Behind a robot's scrubbing brushes, two rubber lips gather the dirty water and air sucks it up between them. This is the leading lip. It must let water and air in under its edge, and the operator replaces it often. Datum: centre of the squeegee's arc, heights from the floor.
- Clamped between a steel band in front, to radius 1,364, and a steel wall behind, from radius 1,368. Both start 18 mm above the floor and reach 18.6° each way.
- Ceiling: 57 mm.
- Six M5 clamping screws pass through at height 28 mm, at ±3.7°, ±11° and ±18.3°.
- Rubs on wet concrete and tiles, with detergent.
- As many wearing edges as possible from one piece.
- 300 a year for new machines.

Since the edge wears first, I make the strip symmetrical. It is 56 mm high with its holes at 28 mm, so it goes in either way up and either way round. Each long edge then wears on both faces, which gives four lives.

Natural rubber is supple and stands abrasion on wet floors. The strip is cut flat from 4 mm sheet, about 896 mm long, and takes the arc's curve. The 4 mm fill the gap between band and wall. Below the clamp 18 mm stay free to bend. The ends reach 18.8°, just past the steel, so rubber and not metal is outermost.

Nine notches in each long edge, 4 mm wide and 6 mm deep, let water and air in. They lie 2.4° apart, about 57 mm, over the middle of the strip. The screw holes are 6.6 mm, loose enough for M5 screws to find them in soft rubber.

The model, in CadQuery:

```python
"""Front wiper."""

import math
import cadquery as cq

SIDES = (-1, 1)  # right, left
CLEAR = {3: 3.4, 4: 4.5, 5: 5.5, 6: 6.6, 8: 9}  # clearance holes, ISO 273 medium
BLADE_T = 4
BEAM_R = 1360
BEAM_HALF = 18.8
FRONT_BAND, WIPER_H = 4, 56
BEAM_HOLE_Z = WIPER_H / 2  # a wiper goes in either way up and either way round, so all its four edges are used
THUMB_AT = (3.7, 11, 18.3)


def sin(degrees):
    return math.sin(math.radians(degrees))


def cos(degrees):
    return math.cos(math.radians(degrees))


def on_each_side(angles):
    """Angles about the beam's centre, so many degrees to each side."""
    return sorted({side * at for side in SIDES for at in angles})


inner = BEAM_R + FRONT_BAND
outer = inner + BLADE_T
through = BLADE_T + 2 * FRONT_BAND

layer = (
    cq.Workplane("XY")
    .moveTo(-inner * sin(BEAM_HALF), inner * cos(BEAM_HALF))
    .threePointArc((0, inner), (inner * sin(BEAM_HALF), inner * cos(BEAM_HALF)))
    .lineTo(outer * sin(BEAM_HALF), outer * cos(BEAM_HALF))
    .threePointArc((0, outer), (-outer * sin(BEAM_HALF), outer * cos(BEAM_HALF)))
    .close()
    .extrude(WIPER_H)
)

hole = (
    cq.Workplane("XZ", origin=(0, BEAM_R, 0))
    .center(0, BEAM_HOLE_Z)
    .circle(CLEAR[6] / 2)
    .extrude(-through)
)
for at in on_each_side(THUMB_AT):
    layer = layer.cut(hole.rotate((0, 0, 0), (0, 0, 1), at))

# notches in both edges let the water in
notches = (
    cq.Workplane("XZ", origin=(0, BEAM_R, 0))
    .pushPoints([(0, 0), (0, WIPER_H)])
    .rect(4, 12)
    .extrude(-through)
    .edges("|Y")
    .fillet(1)
)
for at in on_each_side([2.4 * k for k in range(5)]):
    layer = layer.cut(notches.rotate((0, 0, 0), (0, 0, 1), at))

result = layer
```
